A small four-wheeled robot steers by driving its two sides at different speeds, so its tyres are dragged sideways in every turn. It runs on hard floors, carpet and dry yards.

- The axle runs 42.5 mm above the ground.
- Rim: two grooves, each 2.6 wide, from 11.3 to 13.9 mm either side of the mid-plane, seat radius 27.5. Outer lips have a radius of 30.25 and inner ribs one of 29.
- A foam ring of 36.8 mm outer radius, 20 wide, supports the tyre from inside.
- The frame's wall stands 17 mm from the mid-plane.
- Load 5 N daily, 50 N for short runs; up to 16 N of drive at the tread.
- The tyre must stretch over the rim's lip by hand, then be glued.
- 4,000 a year.

Stretching by hand and constant scrubbing both suit natural rubber. I compression mould it, with a loose core for the hollow inside, which the stretchy rubber lets out.

The bead's inner radius is 27 mm, 0.5 mm under its seat, so it grips with 1.9% stretch. Over the lip it stretches 30.25/27, or 12%. The bead is 2.5 mm wide, which leaves 0.05 mm for glue on each flank.

The wall is 2.2 mm, at the sides 1.9 mm, and the foam does the supporting, with 0.5 mm between them at the crown. At 31 mm wide, the tyre clears the frame by 1.5 mm.

For carpet and loose ground the tread has eight rows of 20 spikes, 3 mm high. They taper from about 2.9 mm to 1.1 mm, which helps them leave the mould. Rows are staggered by half a pitch in pairs, so that the tyre doesn't roll on lines of spikes.

The part in CadQuery (millimetres):

```python
"""Tyre."""

import cadquery as cq

WHEEL_D, WHEEL_W = 85, 31
LIP_R = 30.25
LIP_T = 1.6
SEAT_R = 27.5
LEAN = 0.1
BEAD_W = 2.6
CROWN_R, CROWN_W, SHOULDER_R, SHOULDER_FILLET, TYRE_WALL = 39.5, 17, 37.9, 1.5, 2.2
SPIKES, SPIKE_BASE_D, SPIKE_TIP_D, SPIKE_ROOT_L = 20, 3.8, 1.1, 4.4
SPIKE_ROWS = [(3.5, 0, 0), (6.3, 0.5, 0.1), (11, 0, 0.6), (13.2, 0.5, 1.1)]  # off the middle, stagger in pitches, drop of the tips
SEAM_W, SEAM_H = 0.8, 0.3
SHOULDER_STEP_R = 36.2  # the shoulders stand a seam's height proud of the sidewalls
GLUE, BEAD_STRETCH = 0.05, 0.5  # the glue line on the bead's flanks; the bead's radius under its seat's
FACE_Z = WHEEL_W / 2
BEAD_Z = FACE_Z - LIP_T
SIGNS = (1, -1)


def tyre_section():
    lip, seat, heel = LIP_R + LEAN, SEAT_R - BEAD_STRETCH, BEAD_Z - BEAD_W + GLUE
    bead = [(lip, FACE_Z - SEAM_H), (lip, BEAD_Z + LEAN - GLUE), (seat, BEAD_Z - GLUE), (seat, heel), (LIP_R + 1, heel), (LIP_R + 3, FACE_Z - TYRE_WALL), (SHOULDER_R - TYRE_WALL, FACE_Z - TYRE_WALL)]
    half = [
        (CROWN_R, CROWN_W / 2),
        (SHOULDER_R, FACE_Z),
        (SHOULDER_STEP_R, FACE_Z),
        (SHOULDER_STEP_R - SEAM_H, FACE_Z - SEAM_H),
        *bead,
        (CROWN_R - TYRE_WALL, CROWN_W / 2),
    ]
    return cq.Workplane("XZ").polyline(half + [(r, -z) for r, z in reversed(half)]).close()


tyre = (
    tyre_section()
    .revolve(360, (0, 0, 0), (0, 1, 0))
    .edges("%CIRCLE")
    .filter(lambda e: abs(e.radius() - SHOULDER_R) < 0.01)
    .fillet(SHOULDER_FILLET)
)
seam = (
    cq.Workplane("XY")
    .circle(CROWN_R + SEAM_H)
    .circle(CROWN_R - SEAM_H)
    .extrude(SEAM_W / 2, both=True)
)
spikes = [
    cq.Solid.makeCone(
        SPIKE_BASE_D / 2,
        SPIKE_TIP_D / 2,
        SPIKE_ROOT_L,
        cq.Vector(WHEEL_D / 2 - drop - SPIKE_ROOT_L, 0, side * off),
        cq.Vector(1, 0, 0),
    ).rotate(cq.Vector(0, 0, 0), cq.Vector(0, 0, 1), 360 / SPIKES * (k + stagger + 0.25))
    for off, stagger, drop in SPIKE_ROWS
    for side in SIGNS
    for k in range(SPIKES)
]

result = tyre.union(seam).union(cq.Workplane(obj=cq.Compound.makeCompound(spikes)))
```
